Carton guides on a conveyor hang from upright 10 mm steel rods, and each rod needs a foot on the conveyor's beam. The beam's flank is flat and 40 mm high, with an 8 mm slot along its mid-height that takes nuts with M5 threads. The rod stands upright, with its axis 24 mm from the flank. A jammed carton pushes it sideways, toward or away from the beam, with 160 N at up to 109 mm above the slot. The rod must be held at any height and come out without the foot being removed. Nothing may rise above the belt, 24 mm over the slot. With six on each conveyor, 240 are needed a year.

A small block in 6061-T6 does it, milled and reamed and then cross-drilled in a jig. It is 40 mm along the beam, 36 mm deep and 20 mm high, so it stays 14 mm below the belt's face.

The rod's bore is 10.1 mm, with a lead-in at the top. An M5 set screw from the outer face grips the rod through 7 mm of wall, and can be reached with the conveyor standing.

Two 5.5 mm holes, 26 mm apart, pass right through on either side of the rod for long M5 screws into the slot. Side by side, they also keep the block from turning on the beam.

A jam that pushes away from the beam tips the block about its lower edge, 10 mm below the slot, with 160 N x 119 mm = 19 N m. Over those 10 mm, that is about 0.95 kN in each screw, or 67 MPa.

CAD program (build123d, mm):

```python
"""Rod holder. The rod stands on z; the face at -y lies against the beam."""

from build123d import *

PX, NX, PY, NY, UP, DOWN = (Vector(v) for v in ((1, 0, 0), (-1, 0, 0), (0, 1, 0), (0, -1, 0), (0, 0, 1), (0, 0, -1)))
SIDES = (-1, 1)  # either side of the rod, along the beam
M5 = 5
CLEAR_M5 = 5.5
LEAD_IN = 0.5
HOLDER_L, HOLDER_DEEP, HOLDER_H, HOLDER_PITCH = 40, 36, 20, 26
ROD_BORE = 10.1
ROD_OUT = 24
BLOCK_R = 2


def place(x, y, z, z_dir=UP, x_dir=PX):
    return Location(Plane((x, y, z), x_dir, z_dir))


def along_y(x, y, z):
    return place(x, y, z, PY, NX)


def holder_outline():
    with BuildSketch() as outline:
        with Locations((0, HOLDER_DEEP / 2 - ROD_OUT)):
            RectangleRounded(HOLDER_L, HOLDER_DEEP, BLOCK_R)
    return outline.sketch


outline, wall = holder_outline(), HOLDER_DEEP - ROD_OUT
with BuildPart() as holder:
    extrude(outline, amount=HOLDER_H / 2, both=True)
    with Locations((0, 0, HOLDER_H / 2)):
        CounterSinkHole(ROD_BORE / 2, ROD_BORE / 2 + LEAD_IN, counter_sink_angle=90)
    with Locations(*[along_y(s * HOLDER_PITCH / 2, 0, 0) for s in SIDES]):
        Hole(CLEAR_M5 / 2)
    with Locations(along_y(0, wall, 0)):
        Hole(M5 / 2, wall)

result = holder.part
```
